This is the last gear of a toy's wheel drive, loose on a 2.5 mm axle, and it must drive the wheel with 31 mN m yet ratchet at about 55 mN m, either way, when a child forces the wheel. The datum is the face of a nylon clutch plate fixed to the axle, 10 mm across, with six radial grooves 0.63 mm deep and flanks of about 49 degrees; a coil spring 3.9 mm across pushes the gear against it from 3.6 mm away with 7.1 N. The driving pinion (10 teeth, module 0.5, 20 degrees, shift +0.3, centre distance 11.8 mm) spans −0.2 to 3 mm, where a wheel of 9.35 mm radius on the same shaft begins; the ratio is 3.7, the gears are greased, and 300,000 are made a year.

The ratio asks for 37 teeth, with a shift of −0.3 to suit the pinion. At slip they carry 55 / 9.25 = 5.9 N. Acetal takes that on a 2 mm face and runs well on steel and against the nylon plate. It is moulded, so the clutch teeth cost nothing extra.

Six radial teeth, 0.6 mm high, fit the plate's grooves. Both flanks slope alike, so the gear lifts and skips in either direction. Lifted, its rim reaches 2.6 mm: still fully in mesh, and 0.4 mm short of the pinion's own wheel.

A 2 mm disc alone would tilt while it rides over the teeth. A 4.2 mm hub extends the bore to 3.6 mm. It ends where the spring begins, offers it a full seat, and passes the wheel beside it. The bore is 2.6 mm, so the gear slides freely.

The model, in build123d:

```python
"""Output gear. The brief's datum, the clutch plate's face, lies at z = 2, and the brief's distances run down from it: the hub ends at z = -1.6."""

import math
from build123d import *

DRAFT = 0.6
GAP = 0.1
LEAD = 0.3
AXLE_D = 2.5
MODULE = 0.5
SHIFT = 0.3
BACKLASH = 0.03
PRESSURE = 20
TEETH = {"first": 30, "second": 30, "third": 36, "output": 37}
FACES = {"first": (15.2, 17, 19.7), "second": (17.5, 19.3, 22.2), "third": (19.8, 21.8, 25), "output": (22.8, 24.8, 26.8)}  # wheel from, wheel to, pinion or clutch to
DOGS = 6
DOG_H = 0.6
GEAR_HUB_X = 21.2
GEAR_HUB_D = 4.2


def polar(centre, distance, angle):
    return (centre[0] + distance * math.cos(math.radians(angle)), centre[1] + distance * math.sin(math.radians(angle)))


UP = (0, 0, 1)
DOWN = (0, 0, -1)
CUT = Mode.SUBTRACT


def peg(start, way, d, length, draft=DRAFT):
    """A boss or a core pin, d across at its start, that widens along its way by the draft."""
    plane = Plane(start, z_dir=way)
    if not draft:
        return Solid.make_cylinder(d / 2, length, plane)
    return Solid.make_cone(d / 2, d / 2 + length * math.tan(math.radians(draft)), length, plane)


def funnel(mouth, way, d, size=LEAD):
    """The lead-in of a hole."""
    return Solid.make_cone(d / 2 + size, d / 2 - GAP, size + GAP, Plane(mouth, z_dir=way))


def toothed(count, shift, z):
    """An involute outline at height z, with a tooth on +x."""
    pitch, pressure = MODULE * count / 2, math.radians(PRESSURE)
    base, root, tip = pitch * math.cos(pressure), pitch + MODULE * (shift - 1.25), pitch + MODULE * (shift + 1)
    half = (MODULE * (math.pi / 2 + 2 * shift * math.tan(pressure)) - BACKLASH) / (2 * pitch) + math.tan(pressure) - pressure
    flank = []
    for k in range(7):
        r = root + (tip - root) * k / 6
        roll = math.acos(min(base / r, 1))
        flank.append((r, math.degrees(half - math.tan(roll) + roll)))
    step = 360 / count
    with BuildSketch(Plane.XY.offset(z)) as gear:
        with BuildLine():
            for middle in (k * step for k in range(count)):
                rising, falling = ([polar((0, 0), r, middle + s * a) for r, a in flank] for s in (-1, 1))
                Spline(rising)
                Line(rising[-1], falling[-1])
                Spline(falling)
                Line(falling[0], polar((0, 0), root, middle + step - flank[0][1]))
        make_face()
    return gear.sketch


def dogs(grow):
    """The radial teeth of the slip clutch, standing on z = 0."""
    with BuildPart(mode=Mode.PRIVATE) as dog:
        with BuildSketch(Plane.YZ.offset(2.5 - 4 * grow)):
            Polygon((-0.8 - grow, 0), (0.8 + grow, 0), (0.25 + grow, DOG_H + grow), (-0.25 - grow, DOG_H + grow), align=None)
        extrude(amount=2 + 32 * grow)
    return [Rot(0, 0, 360 * k / DOGS) * dog.part for k in range(DOGS)]


width = FACES["output"][1] - FACES["output"][0]
with BuildPart() as gear:
    extrude(toothed(TEETH["output"], -SHIFT, 0), amount=width)
    with Locations((0, 0, width)):
        add(dogs(0))
    # A long hub keeps it square on the axle while it rides over the dogs
    hub = GEAR_HUB_X - FACES["output"][0]
    add(peg((0, 0, hub), UP, GEAR_HUB_D, -hub))
    add([peg((0, 0, hub), UP, AXLE_D + GAP, 8, 0), funnel((0, 0, width), DOWN, AXLE_D + GAP)], mode=CUT)

result = gear.part
```
